Grippers bolt to this part at the end of a robot arm, and users change them often. Take the tool face as zero.

On the gripper's side we owe four M4 threads on a 31.5 mm circle, at 45° to the horizontal, a recess for a 12 mm centring boss, an M4 thread in the middle of that recess, and a 5 mm pin hole on the same circle at the bottom (270°).

Behind, a reducer's output face, 31 mm across, lies 5 mm back. It has a recess 13 mm wide and 4 mm deep, then an 11 mm bore that holds grease, and ten M3 threads on a 25 mm circle, every 36° starting at 9°. The fixed nose round the reducer is 60 mm across and ends 5.8 mm back. Its rim has a zero notch, 0.7 mm deep, at 180° (the left as you look at the tool face), and this part needs one to match.

The joint gives 12 N m at its peak. The part stays unpainted. Make it for 1,000 arms a year, one each.

Threads that are used at every gripper change, on a bare locating face, call for a hard-wearing metal that doesn't rust. Stainless 303 is turned from bar, and the recess, pin hole and threads are cut on the mill in one set-up so that they agree.

The disc is 60 mm across, like the nose, and 5 mm thick. A spigot of just under 13 mm centres it in the reducer and shuts the grease bore. With 0.03 mm of play it doesn't seal by itself, so a thin ring of liquid gasket goes round it on the disc's back, inside the screws. A narrower nib behind it gives depth for a central M4 thread without breaking through.

Only seven of the ten reducer threads are used. Those at 45° and 225° would run into gripper threads, and the one at 261° into the pin hole. Seven are enough: 12 / 0.0125 / 7 = 137 N each. Their counterbores are 3.1 mm deep, which sinks the heads and leaves 1.9 mm below.

The gripper threads and the pin hole go right through, so the gripper's screws and pin must not reach deeper than 5 mm.

The model, in CadQuery:

```python
"""Tool flange. The tool face lies at z = 65, not at zero, and looks along +Z; Y points up."""

import math
import cadquery as cq

TOOL_FACE = 65
LEAD_IN = 0.5
FIT = 0.03
PITCH = {3: 0.5, 4: 0.7, 5: 0.8, 6: 1, 8: 1.25, 10: 1.5}
TAP_DRILL = {3: 2.5, 4: 3.3, 5: 4.2, 6: 5, 8: 6.8, 10: 8.5}
CLEAR = {3: 3.4, 4: 4.5, 5: 5.5, 6: 6.6, 10: 11}
DRILL_POINT = 0.3  # of the diameter
FLAT_OUT_PCD = 25
FLAT_BORE = 11
FLAT_RECESS = 13
WRIST_R = 30
FLANGE_T, TOOL_PCD, TOOL_RECESS, FLANGE_SINK = 5, 31.5, 12, 3.1
FLANGE_SCREW_ANGLES = (9, 81, 117, 153, 189, 297, 333)


def polar(r, angle):
    return r * math.cos(math.radians(angle)), r * math.sin(math.radians(angle))


def turned(profile):
    """Revolves a profile of (diameter, z) about Z."""
    points = [(d / 2, z) for d, z in profile]
    return cq.Workplane("XZ").polyline(points).close().revolve(360, (0, 0, 0), (0, 1, 0))


J6_MARK = (-WRIST_R - 0.8, 0)  # centre of the zero notch, at 180° like the nose's
FLANGE_BACK = TOOL_FACE - FLANGE_T
FLANGE_SCREWS = [polar(FLAT_OUT_PCD / 2, a) for a in FLANGE_SCREW_ANGLES]
FLANGE_SPIGOT, FLANGE_NIB = 3.5, 5.8  # the spigot shuts the reducer's bore

flange = turned([
    (0, FLANGE_BACK - FLANGE_NIB),
    (FLAT_BORE - 1, FLANGE_BACK - FLANGE_NIB),
    (FLAT_BORE - 1, FLANGE_BACK - FLANGE_SPIGOT),
    (FLAT_RECESS - FIT - 0.8, FLANGE_BACK - FLANGE_SPIGOT),
    (FLAT_RECESS - FIT, FLANGE_BACK - FLANGE_SPIGOT + 0.4),
    (FLAT_RECESS - FIT, FLANGE_BACK),
    (2 * WRIST_R - 0.8, FLANGE_BACK),
    (2 * WRIST_R, FLANGE_BACK + 0.4),
    (2 * WRIST_R, TOOL_FACE - 0.5),
    (2 * WRIST_R - 1, TOOL_FACE),
    (0, TOOL_FACE),
])

# centre recess and centre thread
recess_floor = TOOL_FACE - 2.5
thread_end = recess_floor - 5
drill_end = thread_end - 1.6 * PITCH[4]
centre = turned([
    (0, TOOL_FACE),
    (TOOL_RECESS + 2 * LEAD_IN, TOOL_FACE),
    (TOOL_RECESS, TOOL_FACE - LEAD_IN),
    (TOOL_RECESS, recess_floor),
    (4, recess_floor),
    (4, thread_end),
    (TAP_DRILL[4], thread_end),
    (TAP_DRILL[4], drill_end),
    (0, drill_end - DRILL_POINT * TAP_DRILL[4]),
])

# zero notch
notch = cq.Workplane("XY", origin=(0, 0, FLANGE_BACK)).pushPoints([J6_MARK]).circle(3 / 2).extrude(2)

result = (
    flange.cut(centre)
    .cut(notch)
    .faces(">Z")
    .workplane(origin=(0, 0, TOOL_FACE))
    # tool threads
    .polarArray(TOOL_PCD / 2, 45, 360, 4)
    .hole(4)
    # pin hole
    .pushPoints([(0, -TOOL_PCD / 2)])
    .hole(5)
    # screw holes and counterbores
    .pushPoints(FLANGE_SCREWS)
    .cboreHole(CLEAR[3], 5.8, FLANGE_SINK)
)
```
